We need the tyre for a small floor robot's drive wheels, 100,000 a year.

The hub is ABS. Its rim is 15 mm wide, 56 mm across in the middle and 55.7 at both faces. The rolling diameter must be 65 mm, since the speed measurement relies on it. The wheel turns in a hood that leaves a space 68.4 mm across and about 20 mm wide.

Each wheel carries up to 9.3 N and drives with 0.11 N m, with peaks of 0.5 N m. It runs on tiles, wood and thin rugs at 0.27 m/s, sometimes on floor that has just been wiped, and has to pull itself over 5 mm edges. It must not creep round the hub or walk off sideways.

Grip on wet tiles and on the corner of a 5 mm edge calls for a soft tread with edges of its own. TPE gives that, and can be moulded straight onto the ABS hub, laid into the mould as an insert.

The bond covers π x 56 x 15 = 2,600 mm². The 0.5 N m peak is 18 N at the rim, so it shears the bond with only 0.007 MPa. The rim's slight crown also holds the tyre sideways.

The tyre is 4.5 mm thick. Each of its two rows has 24 blocks, parted by grooves 2.8 wide and 1.6 deep, so 2.9 mm of solid rubber stays under them. The rows are staggered by half a pitch, and a plain band 1.6 mm wide runs between them, so the wheel rolls without a beat. The mould parts in that band. Bevelled shoulders keep the edges from catching on rugs.

The model, in FreeCAD:

```python
"""Tyre."""

import math

import FreeCAD as App
import Part
from FreeCAD import Vector

DRAFT = 1.0
WHEEL_D, WHEEL_W, HUB_D, TREADS = 65, 15, 56, 24


def rect(x0, x1, y0, y1, z):
    points = [Vector(x0, y0, z), Vector(x1, y0, z), Vector(x1, y1, z), Vector(x0, y1, z)]
    return Part.makePolygon(points + points[:1])


def prism(x0, x1, y0, y1, z0, z1, taper=DRAFT):
    """The rectangle drawn from z0 to z1, narrowing toward z1."""
    inset = abs(z1 - z0) * math.tan(math.radians(taper))
    start = rect(x0, x1, y0, y1, z0)
    end = rect(x0 + inset, x1 - inset, y0 + inset, y1 - inset, z1)
    return Part.makeLoft([start, end], True, True)


def turned(points):
    """A section (radius, height) revolved about z."""
    corners = [Vector(radius, 0, height) for radius, height in points]
    face = Part.Face(Part.makePolygon(corners + corners[:1]))
    return face.revolve(Vector(0, 0, 0), Vector(0, 0, 1), 360)


def hub_rim():
    return [(HUB_D / 2 - 0.15, 0), (HUB_D / 2, WHEEL_W / 2), (HUB_D / 2 - 0.15, WHEEL_W)]


def make_tyre():
    """Two staggered rows of tread blocks."""
    r, middle = WHEEL_D / 2, WHEEL_W / 2
    tyre = turned([*hub_rim(), (r - 1, WHEEL_W), (r - 0.12, WHEEL_W - 1), (r, middle), (r - 0.12, 1), (r - 1, 0)])
    grooves = []
    for shift, z0, z1 in ((0, 0, middle - 0.8), (0.5, WHEEL_W, middle + 0.8)):
        groove = prism(r - 1.6, r + 2, -1.4, 1.4, z0, z1)
        for k in range(TREADS):
            grooves.append(groove.rotated(Vector(0, 0, 0), Vector(0, 0, 1), (k + shift) * 360 / TREADS))
    return tyre.cut(grooves).removeSplitter()


result = make_tyre()
Part.show(result)
```
